- Holds a folded drone arm beside the chassis during transport. The same piece serves upright at the tail and upside down at the nose.
- Datum: the rail's outer face at mid-height.
- The rail offers four M4 rivet nuts, 16 mm to each side and at heights of -2 and +15 mm.
- The arm is a 50 mm tube. Its centre passes 87.4 mm out and 55 mm up, and it climbs 16° along the rail.
- A rubber liner, 10 mm wide and 31 mm in outer radius, lies round the tube. Tail liners have one lip, bonded above the mouth; nose liners have a second one opposite.
- The tube leaves outward, 13.5° above level.
- Under each tail tube, toward its outer side, run an 8 mm hose and a 4 mm lead, both centred 29 mm from the tube's centre. They lie in the cradle's mouth and leave with the tube. Nose tubes have neither.
- Load: up to about 160 N as the tube is pulled out past the wet lips, an estimate.
- Sun, vibration, spray.
- 800 a year.

With one shape for every corner, 800 a year justify a mould, and PA6-GF30 gives a stiff, light bracket that doesn't corrode.

The cradle is an open C. Its seat has the liner's 31 mm radius, and two jaws back the lips, so the tube has to crush rubber rather than peel it off. The mouth points 13.5° upward, along the tube's own path.

The body is 18 mm wide, which carries the 10 mm liner with room for draft. A 3 mm web runs down its middle, pocketed from both sides into ribs. The mould parts in that web, and the faces draw at 1° or more, those of the ears at 0.6°. This keeps walls thin and saves weight.

The foot spreads into two ears 4 mm thick, 46 mm across, for the four screws. One slide cores the foot from the rail's side and forms the screw holes. The small hole in the sloping face is drilled afterwards, since it lies across the mould's draw.

The part in CadQuery (millimetres):

```python
"""Cradle, upright as at the tail. Lies in the XZ plane, about its middle web.
The datum, the rail's outer face at mid-height, is at x = 166, z = 573; x points outward and z up."""

import math
import cadquery as cq

CHASSIS_Z = 573  # middle of the rails
FOLD_X, FOLD_Y, FOLD_RISE = 230, 267, 9  # fold pins; the rear pair stands higher, the front pair lower
AZIMUTH, ROLL, FOLD = 40, 20.5, 127  # open arm from the cross axis, roll of the pin about it, fold angle
TUBE_Y = -21
CLEAR = {2: 2.4, 3: 3.4, 4: 4.5, 5: 5.5, 6: 6.6}
RAIL_W = 30
RAIL_X = 151
RAIL_OUT = RAIL_X + RAIL_W / 2
CRADLE_Y, CRADLE_T, CRADLE_WEB, CRADLE_R = 126, 18, 3, 31
CRADLE_EAR_Y, CRADLE_EAR_Z, CRADLE_EAR_T = 16, (571, 588), 4
CRADLE_DIMPLE = (616, 3, 3)  # height, diameter and depth of the hole in the sloping face
CRADLE_EXIT = 13.5  # the tube leaves the cradle at this slope; the lower jaw is measured along that way and across it
JAW_ROOT, JAW_TIP, JAW_FACE, JAW_BACK = -12, 28, -37, -47  # the lower jaw, which leaves room for the hose


def sin(degrees):
    return math.sin(math.radians(degrees))


def cos(degrees):
    return math.cos(math.radians(degrees))


def tan(degrees):
    return math.tan(math.radians(degrees))


def heading(a, b):
    return math.degrees(math.atan2(b[1] - a[1], b[0] - a[0]))


def polar(radius, angle, centre=(0, 0)):
    return centre[0] + radius * cos(angle), centre[1] + radius * sin(angle)


def on_line(a, b, v):
    """The point at height v on the line through a and b."""
    return a[0] + (b[0] - a[0]) * (v - a[1]) / (b[1] - a[1]), v


def outline(workplane, corners):
    """A closed wire from corners (u, v) or (u, v, radius)."""
    runs = []
    for before, corner, after in zip(corners[-1:] + corners[:-1], corners, corners[1:] + corners[:1]):
        p = cq.Vector(*corner[:2])
        if len(corner) == 2 or not corner[2]:
            runs.append([p])
            continue
        a, b = ((cq.Vector(*q[:2]) - p).normalized() for q in (before, after))
        half, r = math.degrees(a.getAngle(b)) / 2, corner[2]
        runs.append([p + a * (r / tan(half)), p + (a + b).normalized() * (r / sin(half) - r), p + b * (r / tan(half))])
    path = workplane.moveTo(runs[0][0].x, runs[0][0].y)
    for run, following in zip(runs, runs[1:] + runs[:1]):
        if len(run) == 3:
            path = path.threePointArc(run[1], run[2])
        if (following[0] - run[-1]).Length > 1e-6:
            path = path.lineTo(following[0].x, following[0].y)
    return path.close().val()


def panel(u0, u1, v0, v1):
    return [(u0, v0), (u1, v0), (u1, v1), (u0, v1)]


def inset(corners, by):
    """The same outline with every side moved inward."""
    turn = math.copysign(1, sum(a[0] * b[1] - a[1] * b[0] for a, b in zip(corners, corners[1:] + corners[:1])))
    moved = []
    for before, corner, after in zip(corners[-1:] + corners[:-1], corners, corners[1:] + corners[:1]):
        a, b = heading(before, corner), heading(corner, after)
        bend = (b - a + 180) % 360 - 180
        radius = corner[2] - by * math.copysign(1, bend * turn) if len(corner) > 2 and corner[2] else 0
        moved.append((*polar(by / cos(bend / 2), a + bend / 2 + 90 * turn, corner), max(radius, 0.2) if radius else 0))
    return moved


def drafted(corners, start, end, draft):
    """A prism across the XZ plane whose sides lean in by the draft from start to end."""
    wires = [outline(cq.Workplane("XZ").workplane(offset=start), corners),
             outline(cq.Workplane("XZ").workplane(offset=end), inset(corners, abs(end - start) * tan(draft)))]
    return cq.Workplane(obj=cq.Solid.makeLoft(wires, True))


def point(place, *at):
    return cq.Vector(*(place * cq.Location(at)).toTuple()[0])


HINGE = (cq.Location((FOLD_X, -FOLD_Y, CHASSIS_Z + FOLD_RISE))
         * cq.Location((0, 0, 0), (0, 0, 1), -AZIMUTH)
         * cq.Location((0, 0, 0), (1, 0, 0), ROLL))
ARM = HINGE * cq.Location((0, 0, 0), (0, 0, 1), FOLD)
ALONG_TUBE = point(ARM, 1, 0, 0) - point(ARM, 0, 0, 0)
TUBE_START = point(ARM, 0, TUBE_Y, 0)
TUBE_IN_CRADLE = TUBE_START + ALONG_TUBE * ((-CRADLE_Y - TUBE_START.y) / ALONG_TUBE.y)
CRADLE_C = (round(TUBE_IN_CRADLE.x, 1), round(TUBE_IN_CRADLE.z, 1))


def leaving(*corners):
    """Corners given along and across the way that the tube leaves its cradle."""
    return [(*polar(v, CRADLE_EXIT + 90, polar(u, CRADLE_EXIT, CRADLE_C)), *radius) for u, v, *radius in corners]


CRADLE_SLOPE, CRADLE_HEEL = ((RAIL_OUT, 597), (CRADLE_C[0] - 33, CRADLE_C[1] + 45)), (222, 581)
CRADLE_ARM = ((-2, CRADLE_R), (22, CRADLE_R + 4))  # underside of the upper jaw, from the tube's centre
JAW_THROAT = [(JAW_ROOT, JAW_FACE, 3), (JAW_ROOT - 2.8, -27)]
DIMPLE_X = on_line(*CRADLE_SLOPE, CRADLE_DIMPLE[0])[0]
DIMPLE = cq.Plane(origin=(DIMPLE_X, 0, CRADLE_DIMPLE[0]), xDir=(0, 1, 0),
                  normal=(sin(heading(*CRADLE_SLOPE)), 0, -cos(heading(*CRADLE_SLOPE))))


def cradle_outline():
    (x, z), (root, tip) = CRADLE_C, CRADLE_ARM
    jaw = leaving((-4, JAW_BACK, 10), (JAW_TIP, JAW_BACK, 3), (JAW_TIP, JAW_FACE, 1.5), *JAW_THROAT)
    return [(RAIL_OUT, 561), (*CRADLE_HEEL, 10), *jaw, (x, z), (x + root[0], z + root[1]), (x + tip[0], z + tip[1], 1.5), (x + tip[0], CRADLE_SLOPE[1][1], 1.5), (*CRADLE_SLOPE[1], 8), CRADLE_SLOPE[0]]


CRADLE_HOLES = [(s * CRADLE_EAR_Y, z) for s in (1, -1) for z in CRADLE_EAR_Z]


def cradle_core():  # the foot is cored from the rail's side
    wires = [outline(cq.Workplane("YZ", origin=(x, 0, 0)), panel(-t, t, z0, z1))
             for x, t, z0, z1 in ((RAIL_OUT, 6, 565, 594.5), (CRADLE_HEEL[0], 5, CRADLE_HEEL[1] + 4, 593.5))]
    return cq.Workplane(obj=cq.Solid.makeLoft(wires, True))


x, z = CRADLE_C
windows = [[(172, 598), (192, 598), (205.5, 613), (195, 629)], [(196, 598), (219, 598), (207.3, 610.6)], [(222.5, 598), (236, 598), (225, 610), (220.5, 622), (209.3, 612.8)],
           [(207.4, 615.2), (219.5, 625), (219.8, 635), (201, 637), (196.7, 631.4)], [(202.8, 639.6), (220.4, 637.7), (225.5, 648.5), (214, 655)],
           [(215.7, 657.4), (227, 651), (232, 656.3), (223.5, 668)], [(234.5, 658.3), (249, 663.3), (272, 667), (272, 670), (225.8, 670)],
           [(225, 584), (249, 584), (242.5, 595.3), (225, 595.3)],
           leaving((JAW_ROOT + 1, JAW_FACE - 3), (JAW_ROOT + 1, JAW_BACK + 4), (-4, JAW_BACK + 3), (JAW_TIP - 3, JAW_BACK + 3), (JAW_TIP - 3, JAW_FACE - 3))]

half = drafted(cradle_outline(), 0, CRADLE_T / 2, 1).union(
    drafted(panel(RAIL_OUT, RAIL_OUT + CRADLE_EAR_T, 563, 596), 0, CRADLE_EAR_Y + 7, 0.6))
for window in windows:
    half = half.cut(drafted(window, CRADLE_T / 2, CRADLE_WEB / 2, 1))

foot = cq.Workplane("XY", origin=(RAIL_OUT, 0, 564)).box(1, 2 * (CRADLE_EAR_Y + 7), 31, centered=(False, True, False))
tube = (
    cq.Workplane("XY", origin=(x, 0, z))
    .polyline([(0, -CRADLE_T), (CRADLE_R + 0.4, -CRADLE_T), (CRADLE_R, 0), (CRADLE_R + 0.4, CRADLE_T), (0, CRADLE_T)])
    .close()
    .revolve(360, (0, 0, 0), (0, 1, 0))
)
screws = cq.Workplane("YZ", origin=(RAIL_OUT, 0, 0)).pushPoints(CRADLE_HOLES).circle(CLEAR[4] / 2).extrude(2 * CRADLE_EAR_T)
dimple = cq.Workplane(DIMPLE).circle(CRADLE_DIMPLE[1] / 2).extrude(CRADLE_DIMPLE[2])

cradle = (
    half.union(half.mirror("XZ"))
    .union(foot)
    .cut(tube)
    .cut(screws)
    .cut(cradle_core())
    .cut(dimple)
)

result = cradle
```
